- Load deck of a mobile robot: 100 kg, with its centre up to 100 mm off the middle.
- Datum: the plate's centre; x toward the left, y toward the rear.
- Posts below: four, with M8 threads at (±90, ±208). The plate must come off from above, and a thin cover lies flat on it.
- Modules: bolted down with M8 at (±180, ±250), from above only. Their lead needs a 30 mm opening at (−55, 290).
- Cover: inside 741 × 541 mm at plate level. Six pegs at x = ±215, y = −300, 0 and 300 push into rubber bushes, 18 mm outside.
- Sensors on the cover's front wall, in pairs at x = ±106 and ±140, 22 mm across, reach 20 mm inward and must pass upward with it.
- The robot's mass is limited.
- 100 a year.

A module's screws find no nut below, so the plate has to hold the threads. In 8 mm of 6061-T6 an M8 screw has 6.4 turns.

The thickness also suits the load. With the load 100 mm off toward a corner, 71 mm each way, a foot presses with about 981 × (0.5 + 71 / 360) × (0.5 + 71 / 500) = 439 N, 99 mm from the nearest post. On a strip 100 mm wide that is 439 × 99 / 1,067 mm³ = 41 MPa. The plate weighs about 8 kg; steel of the same stiffness would weigh twice that.

It is laser cut flat to 738 × 538 mm, so the cover slips over with about 1.5 mm each side. The post screws are countersunk and leave the top flat for the cover. Six 18 mm holes take the rubber bushes.

Two notches in the front edge, 62 mm wide and 26 mm deep, let the sensors rise with the cover. Without them the sensors would catch under the plate.

CAD program (build123d, mm):

```python
"""Deck plate."""

from build123d import *

SIDES = (1, -1)
CLEAR = {3: 3.4, 4: 4.5, 5: 5.5, 6: 6.6, 8: 9}  # clearance holes by screw size
SUNK = {3: 6.8, 5: 11.3, 8: 18}  # countersinks for ISO 10642
LENGTH, WIDTH, CORNER_R = 750, 550, 107
NOSE_Y = LENGTH / 2
SONAR_XS = (-140, -106, 106, 140)
POST_X = 90
POST_Y = 208
PLATE_T, PLATE_INSET = 8, 6
MODULE_HOLES, MODULE_LEAD, MODULE_LEAD_D = (360, 500), (-55, 290), 30  # four M8 for a module, and a hole for its lead
BOSS_X = 215
BOSS_YS = (-300, 0, 300)
BOSS_HOLE = 18


def both(x, y):
    """A place and its three mirror images."""
    return [(i * x, j * y) for j in SIDES for i in SIDES]


def pattern(size, x=0, y=0):
    """The corners of a rectangle about (x, y)."""
    return [(x + u, y + v) for u, v in both(size[0] / 2, size[1] / 2)]


BOSSES = [(i * BOSS_X, y) for y in BOSS_YS for i in SIDES]


def plan(inset=0):
    """The body's outline in plan, so far inside the covers' outer face."""
    with BuildSketch() as outline:
        RectangleRounded(WIDTH - 2 * inset, LENGTH - 2 * inset, CORNER_R - inset)
    return outline.sketch


with BuildPart() as plate:
    with BuildSketch():
        add(plan(PLATE_INSET))
        with Locations(*[(sum(pair) / 2, -NOSE_Y) for pair in (SONAR_XS[:2], SONAR_XS[2:])]):
            RectangleRounded(62, 64, 6, mode=Mode.SUBTRACT)  # the ultrasonic heads and their plugs pass as the cover lifts
        with Locations(MODULE_LEAD):
            Circle(MODULE_LEAD_D / 2, mode=Mode.SUBTRACT)
    extrude(amount=PLATE_T)
    with Locations(Plane.XY.offset(PLATE_T)):
        with Locations(*both(POST_X, POST_Y)):
            CounterSinkHole(CLEAR[8] / 2, SUNK[8] / 2, counter_sink_angle=90)
        with Locations(*pattern(MODULE_HOLES)):
            Hole(4)  # M8, for a module or for lifting eyes
        with Locations(*BOSSES):
            Hole(BOSS_HOLE / 2)

result = plate.part
```
